We need a link that joins a gripper's crosshead to the crank of one arm. It works in compression, up to 2.45 kN, and swings on both pins at every stroke, greased for life.

The two pins are hard, 8 mm in diameter, parallel and 24 mm apart. At both ends the link lies in a fork slot 6.4 mm wide.

Take each pin as datum for its own end. In the crosshead, the slot's floor is 7.5 mm away, and another 8 mm pin crosses the slot 12.5 mm away. In the crank, the slot's floor is 9 mm away, toward the hub, and the hub's metal there stands 8.7 mm either side of the crank's centreline. During the swing the link leans up to 25 degrees from square toward that hub.

Yearly need: 1,000.

A flat shape with two holes suits laser cutting from plate. I use 6 mm, which still enters the 6.4 mm slots when the plate is 0.3 mm over, so the faces need no machining. The 0.3 mm chamfers leave 5.4 mm of each eye bearing on its pin, so pin pressure is 2.45 kN / (8 x 5.4) = 57 MPa. For a joint that swings under load I take 16MnCr5, case-hardened, and grind the eyes to 8.03 mm.

The eyes have a radius of 6.5 mm. That clears the crosshead's slot floor by 1 mm and the neighbouring pin by 2 mm.

Between them the link can't stay 13 mm wide: leaning 25 degrees, a straight bar would strike the crank's hub. I narrow the waist to 7 mm, which passes the hub's edge by about 1 mm, and blend it into the eyes with 6 mm radii. The waist carries 2.45 kN / (7 x 6) = 58 MPa. Both ends are alike, so it can't be fitted the wrong way round.

The model, in build123d:

```python
"""Link."""

from build123d import *

SPIGOT_EDGE = GLAND_EDGE = EYE_EDGE = 0.3
LINK = 24
LINK_EYE_R = 6.5
LINK_WAIST = 7
LINK_NECK_R = 6
LINK_THICK = 6
LINK_BORE = 8.03
DOWN = (Align.CENTER, Align.CENTER, Align.MAX)


def bore(d, depth, lead=0.0):
    """A hole down from each current location, with a lead-in."""
    Cylinder(d / 2, depth, align=DOWN, mode=Mode.SUBTRACT)
    if lead:
        Cone(d / 2, d / 2 + lead, lead, align=DOWN, mode=Mode.SUBTRACT)


def link_outline():
    with BuildSketch() as sketch:
        with Locations((0, 0), (LINK, 0)):
            Circle(LINK_EYE_R)
        with Locations((LINK / 2, 0)):
            Rectangle(LINK, LINK_WAIST)
        fillet([v for v in sketch.vertices() if abs(abs(v.Y) - LINK_WAIST / 2) < 0.01], LINK_NECK_R)
    return sketch.sketch


with BuildPart() as link:
    extrude(link_outline(), LINK_THICK / 2, both=True)
    with Locations((0, 0, LINK_THICK / 2), (LINK, 0, LINK_THICK / 2)):
        bore(LINK_BORE, LINK_THICK)
    chamfer(link.edges().filter_by(Plane.XY), EYE_EDGE)

result = link.part
```
